Needed: the shaft of an oil-filled underwater thruster, 72 a year. It joins a motor rotor directly to a propeller in the sea.

Positions run from the rear face of the thrust bearing, positive toward the propeller.
- Thrust bearing pair, 17 mm bore: 0 to 24. A self-locking M17 × 1 nut, 7 mm high, clamps its inner rings and is fitted from the propeller end.
- Rotor, 25 mm bore, bonded on: −136 to −16.
- Tail bearing, 15 mm bore, 9 mm wide: −159 to −150.
- Twin-lip seal for a 15 mm shaft: 58 to 72.
- Drive collar, 15 mm bore, held by a 6 mm cross pin at 92.
- Propeller hub, 15.2 mm bore, ends at 132. A 3 mm washer and an M10 nut hold it.

Torque is 15 N m, 25 at peak, at 1,400 rpm; thrust is 510 N both ways. The propeller end stands in sea water, the rest in oil.

Everything on this shaft slides on from one end or the other, so the diameters must fall away from a collar in the middle. The collar is 29 mm across and stops the rotor, which comes on from the tail. A 22 mm step beside it backs the thrust bearing, which comes from the front.

The nut has to pass the seal land. M17 × 1 has a core of about 15.9 mm, which clears the 14.98 mm land by 0.46 mm all round. A tilted nut can still touch the land, so a turn of thin tape covers it until the nut is past.

The sea end rules out plain steel; 316 is turned between chuck and centre. Both journals and the seal land are then plunge-ground in one holding. That keeps them concentric and leaves no spiral marks to pump oil past the lips.

Bare 316 would be too soft for the seal land. Annealed, it has under 20 HRC, and lips that meet grit from the sea need about 45, or they wear a groove and leak. So the whole shaft is carburised at low temperature, after drilling and grinding: this gives a skin about 0.03 mm deep near 1,000 HV, hardly changes the size and keeps the steel's resistance to sea water.

The weakest section in torsion is at the cross pin. With the 6 mm hole taken out, about 436 mm³ of section modulus remains, so the 25 N m peak gives a nominal 57 MPa.

The part in CadQuery (millimetres):

```python
"""Thruster shaft, along z toward the propeller. The brief's zero, the rear face of the thrust bearing, is at z = -42."""

import cadquery as cq

HUB_END = 90
STATOR_Z = -58
PAIR_Z = -42
CARRIER_Z = -192
DRIVE_PIN_Z = 50
DRIVE_PIN_D = 6
TAIL_JOURNAL_R, PAIR_JOURNAL_R, LAND_R = 7.505, 8.505, 7.49  # ground in one holding, the seal land without lead; then carburised at low temperature, for the seal's lips
SHAFT_THREAD = 17
THRUSTER_SHAFT = [(0, -201), (7, -201), (TAIL_JOURNAL_R, -200.5), (TAIL_JOURNAL_R, CARRIER_Z), (9.5, CARRIER_Z), (9.5, -179), (12, -179), (12.48, -178.5),
                  (12.48, STATOR_Z), (14.5, STATOR_Z), (14.5, -52), (11, -52), (11, PAIR_Z), (PAIR_JOURNAL_R, PAIR_Z), (PAIR_JOURNAL_R, -20), (8, -19.5),
                  (7.7, -19.5), (7.7, -17), (SHAFT_THREAD / 2, -17), (SHAFT_THREAD / 2, -9), (LAND_R, -8), (LAND_R, HUB_END - 0.3), (7.2, HUB_END), (3.9, HUB_END),
                  (3.9, HUB_END + 3), (5, HUB_END + 3), (5, 106), (4, 107), (0, 107)]

shaft = cq.Workplane("XZ").polyline(THRUSTER_SHAFT).close().revolve(360, (0, 0, 0), (0, 1, 0))
drive_pin_hole = cq.Workplane("XZ", origin=(0, 0, DRIVE_PIN_Z)).circle(DRIVE_PIN_D / 2).extrude(8, both=True)

result = shaft.cut(drive_pin_hole)
```
